- Fills the open front of a walking robot's shank between two cast side plates, and takes the blow when it falls on its knees.
- Datum: the knee axis at the leg's middle plane; x forward, y to the side, z up.
- The plates' front edges are at x = 41 for z = −38, x = 33 for z = −131, and x = 46 from z = −157 to −172; below that they fall back, to x = 27 at z = −187. Their outer faces are about 42 mm from the middle plane, and the guard should continue their curve.
- Two lugs on the middle plane end at x = 48, at z = −54 and −122, each with an M3 thread facing forward.
- Behind the guard, the eye of an ankle rod swings to x = 51 at z = −84, and out to 32 mm from the middle. The head of the eye's screw stands out to 36 mm, and swings forward to x = 46. Both are on the left in one leg and on the right in the other.
- 6,000 a year, for both legs; dry indoor use.

The rod eye changes sides between the legs. If the guard clears it on both sides, one symmetrical moulding fits either leg.

The guard is a PC-ABS skin 2 mm thick, bowed across the shin and pulled off forwards. Its front stands at about x = 57 beside the rod, and its inside there is 3 mm in front of the eye. With the plates' own rounded corners only about half a millimetre would be left, which a fall or a slightly narrow moulding would close. The guard's corners are therefore fuller there: 18 × 13 mm instead of 22 × 17 in its section at z = −75, and 20 × 13 instead of 24 × 17 at z = −108. That leaves about 2 mm, and the guard stands up to some 0.3 mm proud of the plates at the seam. It runs from just below the knee to about z = −211.

Down to z = −172 the rear edges follow the plates with a 0.3 mm seam, including the ear that reaches back to x = 33. The edges therefore sit in the plates' outline, which helps to keep the guard from turning on its screws. Below z = −172 the plates fall back, and the guard's last 40 mm hang free.

Two hollow pillars, 9 mm across, reach in from the skin to the lugs. M3 × 8 button screws clamp 2 mm at their ends, with the heads well below the surface, where a fall can't scrape them.

The model, in build123d:

```python
"""Shin guard."""

import math
from collections import namedtuple
from functools import cache
from build123d import *

SHANK = 300
DRAFT = 1.5
SLOPE = math.tan(math.radians(DRAFT))
SEAM = 0.3                                 # between covers
PITCH = {2: 0.4, 2.5: 0.45, 3: 0.5, 4: 0.7, 5: 0.8, 6: 1}
CLEAR = {2: 2.4, 2.5: 2.9, 2.9: 3.3, 3: 3.4, 4: 4.5, 5: 5.5}
HEADS = {("ISO4762", 2): (3.8, 2, 1.5), ("ISO4762", 2.5): (4.5, 2.5, 2), ("ISO4762", 3): (5.5, 3, 2.5), ("ISO4762", 4): (7, 4, 3),
         ("ISO4762", 5): (8.5, 5, 4), ("ISO7380", 3): (5.7, 1.65, 2), ("ISO7380", 4): (7.6, 2.2, 2.5), ("ISO7380", 5): (9.5, 2.75, 3),
         ("ISO10642", 3): (6.72, 1.86, 2), ("ISO10642", 4): (8.96, 2.48, 2.5), ("ISO10642", 5): (11.2, 3.1, 3),
         ("TAPPING", 2.9): (5.5, 2.4, 2)}   # across, high, key
NYLON = "nylon patch"                      # locks the screws of plastic covers, which a liquid lock would crack
X = Vector(1, 0, 0)
Bore = namedtuple("Bore", "kind at way d depth more", defaults=[0])


class Bolts(namedtuple("Bolts", "standard d length grip seats way lock", defaults=["thread lock"])):
    """Screws that bear at "seats", point along "way" and clamp a thickness of "grip"."""

    def through(self, sunk=0, opens=Vector()):
        """opens: the axis along which the wells are widened outward, so that they break cleanly out of a round wall."""
        head, middle = HEADS[self.standard, self.d][0], sum(map(Vector, self.seats), Vector()) / len(self.seats)
        if self.standard == "ISO10642":
            return [Bore("sink", Vector(p) - self.way * sunk, self.way, CLEAR[self.d], self.grip + sunk + 0.3, head + 2 * sunk) for p in self.seats]
        wells = [Bore("flat", p - self.way * sunk + opens * math.copysign(2, (p - middle).dot(opens)), self.way, round(head + 0.5 + 4 * opens.length, 1), sunk)
                 for p in map(Vector, self.seats) if sunk]
        return wells + [Bore("drill", Vector(p), self.way, CLEAR[self.d], self.grip + 0.3) for p in self.seats]

    def tapped(self, wall=0):
        """wall: the thickness of a wall that is tapped right through."""
        return [Bore("tap", Vector(p) + self.way * self.grip, self.way, self.d, max(wall, self.length - self.grip) + 2 * PITCH[self.d]) for p in self.seats]


SHANK_TOP = 42
ANKLE_EYE = 12
SHANK_SKIN = [(0, -37, 37, SHANK_TOP, 4, 4), (-14, -36, 40, SHANK_TOP, 4, 4, 6, 5), (-34, -33.5, 56, SHANK_TOP, 4, 4, 21, 17), (-75, -38, 57, 41.6, 4, 4, 22, 17),
              (-108, -32, 56.5, 41.2, 4, 4, 24, 17), (-150, -17, 55, 40.8, 4, 4, 25, 21), (-195, -12.5, 52, 39.4, 4, 4, 25, 26),
              (-235, -12, 44, 32.5, 4, 4, 20, 24), (-268, -12, 17, 27.5, 3, 3, 3, 4), (-287, -9.8, 8.3, 25, 2, 2), (-SHANK, -ANKLE_EYE, ANKLE_EYE, 24, 1.5, 1.5)]
SHIN_GUARD = [(-38, 45.1, 4), (-19, 55, 4), (-18, 70, 4), (-212, 70, 4), (-208, 50.2, 4), (-157, 42, -4), (-131, 41, 8)]
GUARD_CORNERS = {-75: (18, 13), -108: (20, 13)}          # by z: across, high; fuller than the plates' corners, to clear the ankle rod's eye
GUARD_BOLTS = Bolts("ISO7380", 3, 8, 2, [(50, 0, z) for z in (-54, -122)], -X, NYLON)


def point(axes, *values):
    return Vector(*(values[axes.index(a)] for a in "xyz"))


def turned(profile, frame=Location()):
    """A profile of (diameter, z) revolved about the frame's z."""
    with BuildPart(mode=Mode.PRIVATE) as part:
        with BuildSketch(Plane.XZ):
            Polygon(*[(d / 2, z) for d, z in profile], align=None)
        revolve(axis=Axis.Z)
    return part.part.solid().moved(frame)


def belt(circles, axes, level, inset=0):
    """The outline that runs anticlockwise round circles (u, v, r); a negative r is a hollow."""
    circles = [(u, v, r - inset) for u, v, r in circles]
    normals = [math.atan2(v1 - v0, u1 - u0) - math.acos((r0 - r1) / math.hypot(u1 - u0, v1 - v0))
               for (u0, v0, r0), (u1, v1, r1) in zip(circles, circles[1:] + circles[:1])]
    on = lambda c, a: point(axes, c[0] + c[2] * math.cos(a), c[1] + c[2] * math.sin(a), level)
    edges = []
    for k, c in enumerate(circles):
        a = normals[k - 1]
        turn = (normals[k] - a) % math.tau - math.tau * (c[2] < 0)
        if c[2]:
            edges.append(Edge.make_three_point_arc(on(c, a), on(c, a + turn / 2), on(c, a + turn)))
        edges.append(Edge.make_line(on(c, normals[k]), on(circles[(k + 1) % len(circles)], normals[k])))
    return Face(Wire(edges))


def prism(circles, axes, start, end, inset=0):
    return Solid.extrude(belt(circles, axes, start, inset), point(axes, 0, 0, end - start))


def half_section(row, base, chine):
    """The ten corners of a section's control polygon: flank, corner, top, corner, flank."""
    t, u0, u1, top, *corners = row
    a0, b0, a1, b1 = (corners * 2)[:4]
    up, sides = math.copysign(1, top - base), []
    for u, a, b, way in ((u0, a0, b0, 1), (u1, a1, b1, -1)):
        a, b = min(a, 0.49 * (u1 - u0)), min(b, 0.98 * abs(top - base))
        flank = [(t, u + way * SLOPE * abs(h - base), h) for h in (base, top - up * b, top - up * 0.43 * b)]
        flank[2] = (t, flank[2][1] + way * chine * a, flank[2][2])
        lean = SLOPE * abs(top - base) * (1 - a / (0.5 * (u1 - u0)))
        sides.append(flank + [(t, u + way * (lean + (0.43 + chine / 2) * a), top), (t, u + way * (lean + a), top)])
    return sides[0] + sides[1][::-1]


def thinned(rows, base, wall, ends):
    """The rows of the room inside a wall; it runs past open ends."""
    up, inner = math.copysign(1, rows[0][3] - base), []
    for k, (t, u0, u1, top, *corners) in enumerate(rows):
        before, after = rows[max(k - 1, 0)], rows[min(k + 1, len(rows) - 1)]
        end = ends[0] if k == 0 else ends[1] if k == len(rows) - 1 else None
        rates = [0 if end == "round" else out * (after[i] - before[i]) / (after[0] - before[0]) for i, out in ((1, -1), (2, 1), (3, up))]
        flare = (rates[0] + rates[1]) / 2
        inward = math.copysign(1, after[0] - before[0]) * (1 if k == 0 else -1)
        shift = {"open": -0.5 * inward, "shut": wall * inward}.get(end, wall * flare / math.hypot(1, flare))
        d0, d1, down = (wall * math.hypot(1, r) - r * shift for r in rates)
        inner.append((t + shift, u0 + d0, u1 - d1, top - up * down, *(max(c - d, 1) for c, d in zip(corners, (d0, down, d1, down)))))
    return inner


def flow(rows, axes, base=0, wall=0, ends=("open", "open"), creases=(), chine=0):
    """Half a body, lofted along axes[0] through rows (station, from, to, top, corner across, corner high) and standing on its parting at base.
    A second pair of corner sizes is for the "to" side. An end is "open", "shut" or "round". With wall: the room inside.
    Creases are rows with a sharp edge; a chine puts one along the top of the flanks."""
    if wall:
        rows, base = thinned(rows, base, wall, ends), base - math.copysign(1, rows[0][3] - base)
    nets = [half_section(row, base, chine) for row in rows]
    for k, inward in ((0, 1), (-1, -2)):
        lean = math.copysign(0.6 * SLOPE, rows[inward][0] - rows[k][0]) * (ends[k] != "round")
        nets[k] = [(t + lean * abs(h - base), u, h) for t, u, h in nets[k]]
    steps = [max(math.dist(p[i], q[i]) for i in (0, 9)) for p, q in zip(nets, nets[1:])]

    def handle(k, i, reach):
        rates = [[(b - a) / steps[j] for a, b in zip(nets[j][i], nets[j + 1][i])] for j in (max(k - 1, 0), min(k, len(steps) - 1))]
        rate = rates[reach > 0] if k in creases else [2 * p * q / (p + q) if p * q > 0 else 0 for p, q in zip(*rates)]
        if (k == 0 and ends[0] == "round") or (k == len(steps) and ends[1] == "round"):
            rate = [rate[0], 0, 0]
        return point(axes, *(c + r * reach for c, r in zip(nets[k][i], rate)))

    strips, faces, rim = ((0, 2), (1, 5), (4, 6), (5, 9), (8, 10)), [], []
    for k, step in enumerate(steps):
        net = [[handle(j, i, reach) for i in range(10)] for j, reach in ((k, 0), (k, step / 3), (k + 1, -step / 3), (k + 1, 0))]
        faces += [Face.make_bezier_surface([line[a:b] for line in net]) for a, b in strips]
        rim += [Edge.make_bezier(*(line[i] for line in net)) for i in (0, 9)]
    for end, net, other in zip(ends, (nets[0], nets[-1]), (nets[-1], nets[0])):
        p = [point(axes, *c) for c in net]
        if end == "round":
            middle = (p[0] + p[9]) / 2
            out = point(axes, net[0][0] - other[0][0], 0, 0).normalized() * (p[0] - middle).length
            spindle = Axis(middle, (p[0] - middle).cross(out))
            faces += [Face.revolve(e, 180, spindle) for e in (Edge.make_line(*p[:2]), Edge.make_bezier(*p[1:5]), Edge.make_line(p[4], (p[4] + p[5]) / 2))]
            rim.append(Edge.make_three_point_arc(p[0], middle + out, p[9]))
        else:
            rim.append(Edge.make_line(p[9], p[0]))
            faces.append(Face(Wire([Edge.make_bezier(*p[a:b]) for a, b in strips] + [Edge.make_line(p[9], p[0])])))
    return Solid(Shell(faces + [Face(Wire.combine(rim)[0])])).fix()


def other_half(rows, tops):
    return [(*row[:3], top, *row[4:]) for row, top in zip(rows, tops)]


def seat_frames(bolts):
    return [Location(Plane(p, z_dir=bolts.way)) * Rot(0, 0, 37) for p in bolts.seats]


def bosses(bolts, d, reach):
    """Drafted bosses from the face where the screwed pieces meet: reach is positive on the threaded side, negative on the heads' side."""
    return [turned([(0, bolts.grip), (d, bolts.grip), (d + SLOPE * abs(reach), bolts.grip + reach), (0, bolts.grip + reach)], f) for f in seat_frames(bolts)]


def wells(bolts, depth):
    """Moulded wells for the heads, with their clearance holes."""
    head, hole = HEADS[bolts.standard, bolts.d][0] + 0.5, CLEAR[bolts.d]
    top, end = head + SLOPE * depth, bolts.grip + 0.5
    return [turned([(0, -depth), (top, -depth), (head, 0), (hole + 2 * SLOPE * end, 0), (hole, end), (0, end)], f) for f in seat_frames(bolts)]


def take(*tools):
    """Cuts each tool in turn from the part that is being built."""
    for tool in tools:
        add(tool, mode=Mode.SUBTRACT)


def less(solid, *tools):
    with BuildPart(mode=Mode.PRIVATE) as part:
        add(solid)
        take(*tools)
    return part.part


@cache
def shin_guard_moulding():
    rows = [(-10, *SHANK_SKIN[2][1:]), *[(*row[:6], *GUARD_CORNERS.get(row[0], row[6:])) for row in SHANK_SKIN[2:9]]]
    halves = [rows, other_half(rows, [-row[3] for row in rows])]
    with BuildPart() as part:
        add([less(flow(half, "zxy"), flow(half, "zxy", wall=2)) for half in halves])
        add(prism(SHIN_GUARD, "zxy", -50, 50, SEAM), mode=Mode.INTERSECT)
        add(bosses(GUARD_BOLTS, 9, -7.4))
        take(wells(GUARD_BOLTS, 10))
    return part.part


@cache
def make_shin_guard():
    return shin_guard_moulding()


result = make_shin_guard()
```
